A servo motor's rotor has magnets bonded round a steel core. Each end of it needs a plate that stops the magnets creeping out and gives metal to remove in balancing.

- Shaft seat: 45.06, knurled, 110 long, of which the core takes 100. A plate goes on at each end and must grip.
- The magnets' ends span radius 43.1 to 48.6. Neighbours have opposite poles.
- Fixed insulators stand at radius 50 beside the plates.
- Up to 150 g mm must come off at each end, without reaching the magnets.
- 3,000 rpm, up to about 110 °C.
- 24,000 a year, two to a motor.

The plate lies 0.5 from magnets of opposite poles, and ordinary steel would lead their flux across from one to the next. Stainless 304 is practically non-magnetic, and heavy enough to balance with.

It is blanked from 4 mm strip. Two plates and the core then take 108 of the 110 mm seat, which leaves room for the seat's lead-in. The 45 bore is turned after blanking, because a sheared edge wouldn't give an even press fit; 0.06 of interference holds it on the knurl. A 0.5 chamfer on one side starts it straight.

At 96 across, it covers the magnets' ends out to radius 48 and clears the insulators by 2.

A flat-bottomed hole 6 wide and 3 deep takes away 0.67 g. At radius 43 that is 29 g mm, so six holes side by side remove about 165, with 1 mm of plate left over the magnets. They must be cut with an end mill: a drill's point is 1.8 long, and would come through the plate.

The part in build123d (millimetres):

```python
"""Balance plate."""

from build123d import *

LEAD_IN = 0.5
CORE_SEAT_D = 45  # the plate's bore, turned plain; the knurl is on the shaft
BALANCE_D, BALANCE_T = 96, 4


def ring(bore, outside, width):
    with BuildPart() as part:
        with BuildSketch():
            Circle(outside / 2)
            Circle(bore / 2, mode=Mode.SUBTRACT)
        extrude(amount=width)
    return part.part


with BuildPart() as plate:
    add(ring(CORE_SEAT_D, BALANCE_D, BALANCE_T))
    chamfer(plate.edges().group_by(Axis.Z)[0].sort_by(SortBy.RADIUS)[0], LEAD_IN)

result = plate.part
```
